- Holds the ankle servo in a walking robot's foot and ties it to the plastic sole.
- Datum: the seat on the sole, below the ankle's roll axis; x toward the servo's tail, z up. The axis runs along y at z = 13.5.
- Servo: case 36 mm wide in y, underside at z = 3.5, tail end at x = 30. Screw holes for 2 mm screws in both faces at x = 27, z = 6.5 and 20.5.
- Sole: 2 mm screws come up at x = −6 and 24.5, y = ±10.5. A ring 11.75 mm across at (4, 0) rises to the servo's underside and supports it.
- The ankle's fork swings around the servo: above z = 3.5 stay outward of x = 16, and everywhere within y = ±22.
- Loads: 1.27 N m at stall, about the roll axis or about x; 20 N of weight on one foot, more in a step.
- 6,000 a year.

There are only 3.5 mm between sole and servo, and the fork leaves just the tail free to hold. A folded sheet fits: 5052-H32, 1.5 mm, stamped and bent.

Two cheeks rise beside the tail from x = 17, 36.1 mm apart, so they slip over the 36 mm case. Four screws, two on each side and 14 mm apart, hold the roll stall with 1.27 / (2 × 0.014) = 45 N each, and less about x.

The weight acts at the axis, 27 mm from those screws, and would load them with another 0.54 N m. So the base has a 12 mm hole that lets the sole's ring through to carry the servo directly. The same hole locates the mount on the sole.

The sole's screws need metal threads, but the sheet is too thin for them. Four 3.6 mm holes take clinch nuts 1.6 mm high, which fit into the 2 mm left under the servo.

The model, in CadQuery:

```python
"""Foot mount."""

import math
import cadquery as cq

ANKLE_ROLL_Z = 17
CASE_W = 10
CASE_TAIL = 30
CASE_Z = 18
MOUNT_X = 27
MOUNT_Y = 7
MOUNTS = [(MOUNT_X, -MOUNT_Y), (MOUNT_X, MOUNT_Y)]
FORK_PLAY = 0.1
FORK_Z = CASE_Z + FORK_PLAY / 2
CLEAR = 2.3
SHEET, BEND_R = 1.5, 1.5
BEND = SHEET + BEND_R
NUT_HOLE = 3.6
FOOT_MOUNT_Z = 3.5
FOOT_SCREWS = [(x, y) for x in (-6, 24.5) for y in (-10.5, 10.5)]
FOOT_PILOT, FOOT_PILOT_D = (4, 0), 12  # hole for the sole's ring, which locates the mount and bears the servo's nose


def foot_base(side, start, end):
    """The flat wall under the servo."""
    root, edge = side - BEND, side - BEND - SHEET
    half = [(end, root), (start, root), (start, edge), (FOOT_SCREWS[0][0] - 5, edge)]
    return (
        cq.Workplane("XY")
        .polyline(half + [(x, -y) for x, y in half[::-1]]).close()
        .pushPoints([FOOT_PILOT]).circle(FOOT_PILOT_D / 2)
        .pushPoints(FOOT_SCREWS).circle(NUT_HOLE / 2)
        .extrude(SHEET)
        .edges("|Z and <X").fillet(3)
        .edges("|Z")
        .filter(lambda e: abs(e.Center().x - start) < 0.01 and abs(abs(e.Center().y) - edge) < 0.01)
        .fillet(0.75)
    )


def foot_flange(side, axis, start, end):
    """The cheek on the +y side, with its bend."""
    cheek = [(start, BEND), (start, 8), (MOUNT_X - 3.5, axis + CASE_W), (end, axis + CASE_W), (end, BEND)]
    wall = (
        cq.Workplane("XZ", origin=(0, side, 0))
        .polyline(cheek).close()
        .pushPoints([(x, axis + y) for x, y in MOUNTS]).circle(CLEAR / 2)
        .extrude(SHEET)
        .edges("|Y and >Z").fillet(2.5)
        .edges(cq.selectors.NearestToPointSelector((start, side - SHEET / 2, 8))).fillet(3)
    )
    root, diagonal = side - BEND, math.sqrt(0.5)
    bend = (
        cq.Workplane("YZ", origin=(start, 0, 0))
        .moveTo(root, 0)
        .threePointArc((root + BEND * diagonal, BEND - BEND * diagonal), (side, BEND))
        .lineTo(side - SHEET, BEND)
        .threePointArc((root + BEND_R * diagonal, BEND - BEND_R * diagonal), (root, SHEET))
        .close()
        .extrude(end - start)
    )
    return wall.union(bend)


side, axis, start, end = FORK_Z + SHEET, ANKLE_ROLL_Z - FOOT_MOUNT_Z, 17, CASE_TAIL + 0.5
flange = foot_flange(side, axis, start, end)

result = foot_base(side, start, end).union(flange).union(flange.mirror("XZ"))
```
